Where a water-jet pump passes through a boat's stern, a gasket must close the space between the stern's inside and the pump duct's flange, 98 × 98 mm. Centred on the pump's axis are a 76 mm barrel in a 78 mm hole and four 12 mm bosses on an 89 mm circle, on the diagonals. Hard stops hold the space at 3.4 mm, but the formed wall may be 0.35 mm off either way. The joint stands in water, up to about 130 mm deep. There are two pumps a boat, so 400 gaskets a year.

The space can vary from 3.05 to 3.75 mm, so the material must seal over a wide range of squeeze without much force. A 5 mm closed-cell sponge is squeezed by 32% at the middle of that range, and by 25 to 39% at its ends.

The outline follows the flange's 98 mm square, but its corners are rounded to 18 mm, where the flange's are square. A 79 mm hole clears the barrel and leaves 9.5 mm of sponge at the narrowest side. The bosses pass through notches 13 mm wide that open into that hole, so there is one sealing edge round everything instead of five. Outside each notch about 11 mm remain towards the corner.

It is laser cut from flat sheet. At 40 kPa it pushes back with only about 160 N.

CAD program (build123d, mm):

```python
"""Transom gasket."""

from build123d import *

WEDGE_SIZE = (98, 98, 18)
TRANSOM_HOLE_D = 78
PUMP_PCD = 89
GASKET_T = 5
PUMP_BOSS_D = 12


def boss_slots():
    with BuildSketch() as slots:
        for angle in (45, 135):
            SlotCenterToCenter(PUMP_PCD, PUMP_BOSS_D + 1, rotation=angle)
    return slots.sketch


with BuildPart() as gasket:
    with BuildSketch():
        RectangleRounded(*WEDGE_SIZE)
        Circle(TRANSOM_HOLE_D / 2 + .5, mode=Mode.SUBTRACT)
        add(boss_slots(), mode=Mode.SUBTRACT)
    extrude(amount=GASKET_T)

result = gasket.part
```
